- One sheet of the armature core in a small DC generator, which reports a motor's speed with 7 V per 1,000 rpm.
- Datum: the shaft's axis.
- Hub: 14.04 mm seat, knurled; the sheets are pressed on it to a stack 8 mm long.
- Field: four poles, magnets' bore 41 mm, each magnet 68° wide, 0.079 mWb a pole.
- Winding: 15 coils of 90 turns of 0.2 mm wire, two coil sides to a slot, joined to 15 commutator bars. The core gets 0.25 mm of epoxy on all slot walls first.
- The flux reverses at 67 Hz at 2,000 rpm. The signal should have little ripple.
- 96,000 a year.

Reversing flux calls for thin, insulated sheets. Coated electrical steel, 0.5 mm thick, makes the stack from 16 of them, and 96,000 a year justify a progressive die.

The outside is 40 mm, a gap of 0.5 mm to the magnets. There are 15 slots for 15 coils; as four doesn't divide fifteen, the teeth never face all the poles alike, which lowers the ripple.

The slots are round, 4.6 mm across at radius 16. They have no inner corners where epoxy would thin out. Coated, each has 13.2 mm² for 180 wires with 5.7 mm² of copper, 43%. The 1.2 mm mouth keeps 0.7 mm after coating, enough to lay in 0.2 mm wire.

Between slots the teeth are 2.05 mm at their narrowest. A magnet's 68° cover 2.83 teeth at a pitch of 24°, so 0.079 mWb gives about 1.7 T there. That is near saturation, but only in a short neck, and as the magnets' flux is steady, the voltage still follows the speed. The plain 14 mm bore is pressed on the knurl.

CAD program (FreeCAD, mm):

```python
"""Tacho lamination."""

import FreeCAD as App
import Part
from FreeCAD import Vector

LAMINATION_T = 0.5
TACHO_HUB_D = 14
TACHO_D = 40
TACHO_SLOTS, TACHO_SLOT_D, TACHO_SLOT_R, TACHO_MOUTH = 15, 4.6, 16, 1.2

lamination = Part.makeCylinder(TACHO_D / 2, LAMINATION_T)
hub = Part.makeCylinder(TACHO_HUB_D / 2, LAMINATION_T)

slot = Part.makeCylinder(TACHO_SLOT_D / 2, LAMINATION_T, Vector(TACHO_SLOT_R, 0, 0))
mouth = Part.makeBox(
    TACHO_D / 2 + 1 - TACHO_SLOT_R,
    TACHO_MOUTH,
    LAMINATION_T,
    Vector(TACHO_SLOT_R, -TACHO_MOUTH / 2, 0),
)
slot = slot.fuse(mouth).removeSplitter()
slots = [slot.rotated(Vector(0, 0, 0), Vector(0, 0, 1), i * 360 / TACHO_SLOTS) for i in range(TACHO_SLOTS)]

result = lamination.cut([hub] + slots).removeSplitter()
Part.show(result)
```
